- Carries about 13 kg of electrical units in a cabinet. It is fitted out on the bench, then put in through a door opening of 551 x 646 mm.
- Datum: the part's centre, u to the right, v up.
- Cabinet: four M6 standoffs at (±245, ±290), 15 mm long.
- M4 points for units: u −229 and −71 at v 87 and −207; u −15 and 95 at v 118 and −98; (162.5, 118), (197.5, −68), (225, 133), (245, −83), (161, −127), (199, −253).
- M4 points for rails: v 215 at u −220, 0 and 220; v −262 at u −210 and −70.
- M6 earth stud at (−240, −245), bonding all units.
- A 120 mm square fan comes through from behind at (30, −215) and needs air round it.
- Up to 62 °C, dry; 200 a year.

Nobody can reach behind this part once it is in, so every unit must screw in from the front. That calls for threads in the plate itself. At 4.76 mm, an M4 thread gets almost seven turns, so no nuts are needed.

The material is S235, laser-cut and tapped. Zinc plating replaces paint because the earth stud and the units need bare metal contact.

The outline is 520 x 610 mm, which passes the door opening with about 15 mm to spare on each side and still takes in the standoffs.

A 170 mm wide cut-out, open at the bottom edge, leaves 25 mm of air at the fan's sides and top. The nearest thread is still 13 mm from its edge. Four 6.6 mm holes let M6 screws into the standoffs.

The model, in FreeCAD:

```python
"""Backplate."""

import FreeCAD as App
import Part
from FreeCAD import Vector

CLEAR = {3: 3.4, 4: 4.5, 5: 5.5, 6: 6.6, 8: 9, 12: 13.5, 16: 17.5}
FAN = 120
FAN_AT = (604, 403)
BACKPLATE_X = 574
BACKPLATE_Z = 618
BACKPLATE_W = 520
BACKPLATE_H = 610
BACKPLATE_T = 4.76
BACKPLATE_SCREWS = [(u, v) for u in (-245, 245) for v in (-290, 290)]
EARTH_STUD = (-240, -245)
DIN_RAILS = {"Mounting rail": ((0, 215), 460, (-220, 0, 220)), "Terminal rail": ((-140, -262), 160, (-70, 70))}  # EN 60715, 35 x 7.5: middle, length, screws
UNITS = {"Drive supply": ((-150, -60), 178, 278, 64, 4000, "switching power supply 230 V to 48 V 3000 W, with fan and shunt regulator"),
         "Robot controller": ((40, 10), 130, 200, 70, 1800, "robot controller 24 V 60 W, EtherCAT, CAN FD, Modbus TCP and I/O"),
         "Lift drive": ((180, 25), 55, 170, 170, 1300, "servo drive 230 V 750 W, EtherCAT, with STO, brake output and braking chopper"),
         "Lift braking resistor": ((235, 25), 40, 200, 40, 550, "braking resistor 100 ohm 200 W in an aluminium case, with thermal cut-out"),
         "Mains filter": ((180, -190), 58, 110, 45, 450, "mains filter 250 V 20 A")}


def drill(shape, places, d, depth):
    return shape.cut([Part.makeCylinder(d / 2, depth, Vector(x, y, -depth)) for x, y in places])


def rounded(w, h, t, r, x=0, y=0):
    box = Part.makeBox(w, h, t, Vector(x - w / 2, y - h / 2, -t))
    upright = [e for e in box.Edges if e.BoundBox.ZLength > t / 2]
    return box.makeFillet(r, upright)


def ears(w, h):
    return [(-w / 2 + 10, h / 2 + 8), (w / 2 - 10, -h / 2 - 8), (w / 2 - 10, h / 2 + 8), (-w / 2 + 10, -h / 2 - 8)][:4 if w > 120 else 2]


def unit_holes(units):
    return [(u + x, v + y) for (u, v), w, h, *rest in units.values() for x, y in ears(w, h)]


def rail_holes():
    return [(u + du, v) for (u, v), length, holes in DIN_RAILS.values() for du in holes]


def backplate_threads():
    return unit_holes(UNITS) + rail_holes()


def make_backplate():
    plate = rounded(BACKPLATE_W, BACKPLATE_H, BACKPLATE_T, 5)
    u, v = FAN_AT[0] - BACKPLATE_X, FAN_AT[1] - BACKPLATE_Z
    plate = plate.cut(rounded(FAN + 50, FAN + 150, BACKPLATE_T, 10, u, v - 50))  # round the inlet fan
    plate = drill(plate, BACKPLATE_SCREWS, CLEAR[6], BACKPLATE_T)
    plate = drill(plate, backplate_threads(), 4, BACKPLATE_T)
    return drill(plate, [EARTH_STUD], 6, BACKPLATE_T)


result = make_backplate()
Part.show(result)
```
